Design the upper skin of a solar drone's left outer wing panel. Solar cells are bedded on it and it closes the wing's box.

Measure x aft from the leading edge and s outward from the panel's joint, in mm.
- The panel runs from s = 2.6 to 863; the trailing edge is at x = 226.
- Ribs stand 121.5 apart, with webs at x = 39, 75, 121 and 159. Their tops set the curve: R3 at the very nose, R18 to about x = 11, then R240 or flatter.
- A solid leading edge can take over the nose as far as x = 3, with a glued lap behind it.
- From s = 256 outward an aileron turns about x = 167, with a nose radius of 5.8.
- Cell wires, 1.8 thick, go down at (98, 21.5), (98, 851.5), (136, 21.5) and (136, 246.5).
- A carbon spar strip and silicon cells are bonded to it. Surfaces go from 20 to 50 °C.
- Lift on the panel: 31 N, spread.
- 50 a year.

Temperature decides the material. Over 860 mm and 30 K, ASA sheet would grow about 2.5 mm while carbon and silicon hardly move, which would strain the glue and the cells. Birch plywood grows about 0.1 mm.

The lift is light and the ribs and webs support the skin in small bays, so 0.4 mm is enough. Thin sheet also bends: at R18 its surface strains by 0.2 / 18 = 1.1%, which steaming allows. At the R3 nose it would be nearly 7%, so the skin starts at x = 3 and leaves the nose to the solid leading edge.

The laser cuts the blank flat, with its four 3 mm wire holes. It is then steamed, bent over a form and painted outside. The curve runs one way only, so the flat sheet follows it without stretching.

Beyond s = 256 the skin stops at x = 163.8. It covers the front of the aileron's nose and leaves the surface free to turn.

The model, in CadQuery:

```python
"""Left upper skin. X runs aft from the leading edge, -Y outward from the panel's joint, Z up."""

import math
import cadquery as cq

PLY = 1.5
CHORD = 226
SKIN = 0.4
CELL_BEND = 240  # the tightest curve that a cell is laid on
UPPER = ((0, 0), (0, 2.2, 3), (6.5, 9.4, 18), (54, 24.5, CELL_BEND), (115, 22, CELL_BEND), (146, 16.75, 330), (CHORD, 0.85))
OUTER_RIBS = tuple(133.5 + 121.5 * k for k in range(7))
OUTER_ROOT = 2.6
OUTER_TIP = OUTER_RIBS[-1] + PLY / 2
SKIN_FROM = 3
LEAD_HOLE, FRONT_LEAD_X, REAR_LEAD_X, LEAD_IN = 3, 98, 136, 8
CELL_W = 120
CELL_PITCH = 121
OUTER_CELLS = tuple(13 + CELL_PITCH * (k + 0.5) for k in range(7))
HINGE_X = 167
AILERON_SHROUD = 3.2


def legs(corners):
    """The straights and arcs of an outline, as (start, heading, length, curvature)."""
    points, found = [cq.Vector(*c[:2]) for c in corners], []
    start = points[0]
    for a, b, c, (_, _, radius) in zip(points, points[1:], points[2:], corners[1:-1]):
        u, v = (b - a).normalized(), (c - b).normalized()
        turn, heading = math.atan2(u.cross(v).z, u.dot(v)), math.atan2(u.y, u.x)
        reach = radius * math.tan(abs(turn) / 2)
        bend_start = b - u * reach
        found.append((start, heading, (bend_start - start).Length, 0))
        found.append((bend_start, heading, radius * abs(turn), math.copysign(1 / radius, turn)))
        start = b + v * reach
    last = points[-1] - start
    return (*found, (start, math.atan2(last.y, last.x), last.Length, 0))


def girth(corners):
    return sum(leg[2] for leg in legs(corners))


def spot(corners, s, out=0):
    """The point (x, z) at the run s along an outline, out above its surface."""
    for start, heading, length, bend in legs(corners):
        if s <= length + 1e-9:
            break
        s -= length
    now = heading + bend * s
    if bend:
        dx, dz = (math.sin(now) - math.sin(heading)) / bend, (math.cos(heading) - math.cos(now)) / bend
    else:
        dx, dz = math.cos(now) * s, math.sin(now) * s
    return start.x + dx - math.sin(now) * out, start.y + dz + math.cos(now) * out


def run_to(corners, x):
    """The run along a surface to the chord station x."""
    low, high = 0, girth(corners)
    for _ in range(50):
        middle = (low + high) / 2
        low, high = (middle, high) if spot(corners, middle)[0] < x else (low, middle)
    return low


def seat(corners, x, y=0):
    """A place on a wing surface: X aft along it, Z upward."""
    s = run_to(corners, x)
    (px, pz), (qx, qz) = spot(corners, s), spot(corners, s, 1)
    nx, nz = qx - px, qz - pz
    return cq.Plane(origin=(px, y, pz), xDir=(nz, 0, -nx), normal=(nx, 0, nz))


def band(workplane, corners, low, high, s0):
    """The section of a sheet that follows an outline from the run s0 to its end."""
    spans, end = [], 0
    for _, _, length, bend in legs(corners):
        begin, end = max(end, s0), end + length
        if end - begin > 1e-6:
            spans.append((begin, end, bend))

    section = workplane.moveTo(*spot(corners, s0, high))
    for a, b, bend in spans:
        if bend:
            section = section.threePointArc(spot(corners, (a + b) / 2, high), spot(corners, b, high))
        else:
            section = section.lineTo(*spot(corners, b, high))
    section = section.lineTo(*spot(corners, end, low))
    for a, b, bend in reversed(spans):
        if bend:
            section = section.threePointArc(spot(corners, (a + b) / 2, low), spot(corners, a, low))
        else:
            section = section.lineTo(*spot(corners, a, low))
    return section.close()


def lead_holes(cells):
    """Where the string's wires leave the end cells of a row."""
    return min(cells) - CELL_W / 2 + LEAD_IN, max(cells) + CELL_W / 2 - LEAD_IN


root = cq.Workplane("XZ", origin=(0, -OUTER_ROOT, 0))
skin = band(root, UPPER, -SKIN, 0, run_to(UPPER, SKIN_FROM)).extrude(OUTER_TIP - OUTER_ROOT)

# the aileron's place
aileron = cq.Workplane(
    seat(UPPER, HINGE_X - AILERON_SHROUD, -(OUTER_RIBS[1] + PLY / 2) - OUTER_TIP)
).box(CHORD, OUTER_TIP, 30, centered=(False, False, True))
skin = skin.cut(aileron)

for x, cells in ((FRONT_LEAD_X, OUTER_CELLS), (REAR_LEAD_X, OUTER_CELLS[:2])):
    for y in lead_holes(cells):
        skin = skin.cut(cq.Workplane(seat(UPPER, x, -y)).circle(LEAD_HOLE / 2).extrude(2, both=True))

result = skin
```
